The hoist's casing hangs from its trolley by two parallel plates of one design. Measure along the drum from the casing's middle, motor end negative, and up from the drum axis. The plates' inner faces stand 50 mm in front of and behind the axis, on a shell 325 mm across, between flanges at -220 and +220 mm. Ribs reaching up to 212 mm join them at both ends and in the middle. Two 30 mm studs pass at -114 and +90 mm, 190 mm up, with 56 mm washers on the outer faces. The travel motor's cable crosses at -185 mm, 195 mm up, in grommets for 14 mm holes. The trolley's wheel teeth reach down to 246.5 mm. With the hook low, one stud takes 93 % of 32.4 kN, 17 mm behind the axis: 20 kN on the rear plate, plus 1 kN of weight. Indoors. 4000 a year.

The rear plate must pass about 21 kN from one stud into a long seam on the shell. A flat plate does that, so I laser-cut it from 10 mm S235 and need no tool. The stud bears on the hole with 21 kN / (30 x 10 mm) = 70 MPa.

The plate is 440 mm long and fills the space between the flanges. Its foot is a straight edge 154.6 mm above the axis. The inner corner of that edge touches the round shell, and the outer corner stands 3.6 mm above it, which leaves a groove for the weld without bevelling.

The top lies at 236 mm. That leaves 10.5 mm under the wheel teeth and 30 mm of steel above the stud holes, where the load tries to tear out: 21 kN / (2 x 30 x 10 mm) = 35 MPa.

The stud holes are cut small and bored to 30.5 mm through both plates after welding, because the welds pull the plates out of line. The upper corners are cut off and rounded. The plate is painted with the casing.

The part in CadQuery (millimetres):

```python
"""Hanger plate."""

from math import sqrt
import cadquery as cq

SHELL_R = 162.5
SHELL_END = 220
HANGER_IN, HANGER_T, HANGER_TOP, HANGER_SHOULDER, HANGER_CHAMFER = 50, 10, 236, 212, 28
CABLE_HOLE, CABLE_HOLE_D = (-185, 195), 14
TROLLEY_X = -12  # toward the motor, the longer end
WHEEL_X = 102
STUD_Z = 190
STUD_D = 30
STUDS = [(side * WHEEL_X, STUD_Z) for side in (-1, 1)]
HANGER_HOLES = [(TROLLEY_X + x, z) for x, z in STUDS]

foot, top_end = sqrt(SHELL_R ** 2 - HANGER_IN ** 2), SHELL_END - HANGER_CHAMFER

result = (
    cq.Workplane("XY")
    .polyline([
        (-SHELL_END, foot), (SHELL_END, foot), (SHELL_END, HANGER_SHOULDER + 2), (top_end, HANGER_TOP),
        (-top_end, HANGER_TOP), (-SHELL_END, HANGER_SHOULDER + 2),
    ])
    .close()
    .extrude(HANGER_T)
    .edges("|Z").filter(lambda e: abs(e.Center().y - (HANGER_SHOULDER + 2)) < 0.1).fillet(4)
    .edges("|Z").filter(lambda e: abs(e.Center().y - HANGER_TOP) < 0.1).fillet(8)
    .faces(">Z").workplane(origin=(0, 0, HANGER_T))
    .pushPoints(HANGER_HOLES).hole(STUD_D + 0.5)
    .pushPoints([CABLE_HOLE]).hole(CABLE_HOLE_D)
)
```
